Every spray nozzle on the drone has a quick cap that holds the tip and its screen, and turns 40° to lock. This seal keeps the joint tight at 3 bar, and at 6 bar if a tip clogs.

The datum is the end face of the nozzle's stem, a flat ring from 11.6 to 14.6 mm across. With the cap locked, a ledge in the cap lies 2.4 mm below that face. The cap's bore above the ledge is 19.4 mm. The screen's flange, 15 mm across, lies flush with the ledge, and its 9 mm body stands up through the middle into the stem.

Users change tips in the field with gloves on, so the seal and the screen should stay in the cap when it comes off. The liquid is pesticide or fertiliser in water. 1,200 a year.

A flat ring is enough, because the cap already fixes the gap. At 3 mm thick it is squeezed to 2.4 mm, or 20%. The stem's end ring presses it against the screen's flange, which is slightly wider than that ring, so the rubber is backed up all the way round.

The outside is 20 mm, a press of 0.6 mm in the 19.4 mm bore. A steel-rule die holds about ±0.25 mm in rubber this thick, so the press is at least 0.35 mm. With an outside of 19.6 mm it would be only 0.2 mm, and some rings would come out at 19.35 mm and could fall out of the cap. The hole is 8.8 mm and stretches over the 9 mm screen. At 20 mm the seal stays in the cap by itself and keeps the screen with it when a user takes the cap off.

EPDM stands up to water-based sprays. The ring is cut from sheet on a steel-rule die, which costs far less than a rubber mould for 1,200 small rings a year.

CAD program (CadQuery, mm):

```python
"""Tip seal, not yet squeezed. Z = 0 is its underside, on the cap's ledge, 2.4 mm below the stem's end face; z points up into the stem."""

import cadquery as cq

STEM_D = 19
SCREEN_D = 9
SEAL_T = 3
SEAL_D, SEAL_BORE = STEM_D + 1, SCREEN_D - 0.2  # the outside is pressed into the cap's 19.4 mm bore, with more press than the die's scatter

outside = SEAL_D
bore = SEAL_BORE
height = SEAL_T

result = cq.Workplane("XY").circle(outside / 2).circle(bore / 2).extrude(height)
```
